A pancake press's lid turns on one rod through three knuckles in line, bored 4.2 mm. From the press's middle, the outer knuckles run from x -73.4 to -49 and from 49 to 73.4; the lid's barrel fills the space between, about 0.8 mm clear at each end.

The rod goes in from the left. A 2 mm spring pin, square to it, stands in the left knuckle at x -59 with its centre 2.65 mm from the rod's axis. It must hold the rod lengthwise at whatever angle the rod lies, and let it out again once the pin is driven through.

With the lid forced against its stop, each gap between knuckles passes 150 N across the rod. The hinge runs hot, near 190 °C, and meets steam and batter. Quantity: 60,000 a year.

Steam and batter ask for stainless steel, and a bearing surface that turns in cast bores should be hard. I use 420, cold-headed from wire and hardened to 42 HRC.

The shank is 4 mm, with 0.2 mm of play in the bores. 150 N over 12.6 mm² is 12 MPa of shear, so strength is no issue.

A 6 mm head keeps the rod from passing through on the left. The shank is 146 mm long and ends about 1 mm inside the right knuckle, with a chamfer to find the bores.

The keeper reaches 0.35 mm inside the shank's surface. A groove all round, 3.25 mm across its floor and 1.9 mm wide, takes it at any angle. It is rolled, and lies well inside the left knuckle, away from the loaded gaps.

CAD program (CadQuery, mm):

```python
"""Hinge rod. A headed rod, whose groove takes the keeper at any angle."""

import cadquery as cq

KNUCKLE_X = 73
ROD_D = 4
ROD_L = 146
ROD_HEAD = (6, 1.5)
ROD_GROOVE = (3.25, 1.9)
ROD_X = -KNUCKLE_X - 0.7  # its head stops at the left knuckle
KEEPER_X = -59

rod = (
    cq.Workplane("YZ", origin=(ROD_X, 0, 0))
    .circle(ROD_D / 2)
    .extrude(ROD_L)
    .faces(">X")
    .edges()
    .chamfer(0.5)
)

head = (
    cq.Workplane("YZ", origin=(ROD_X - ROD_HEAD[1], 0, 0))
    .circle(ROD_HEAD[0] / 2)
    .extrude(ROD_HEAD[1])
    .faces("<X")
    .edges()
    .fillet(0.5)
)

groove = (
    cq.Workplane("YZ", origin=(KEEPER_X - ROD_GROOVE[1] / 2, 0, 0))
    .circle(ROD_D)
    .circle(ROD_GROOVE[0] / 2)
    .extrude(ROD_GROOVE[1])
)

result = rod.union(head).cut(groove)
```
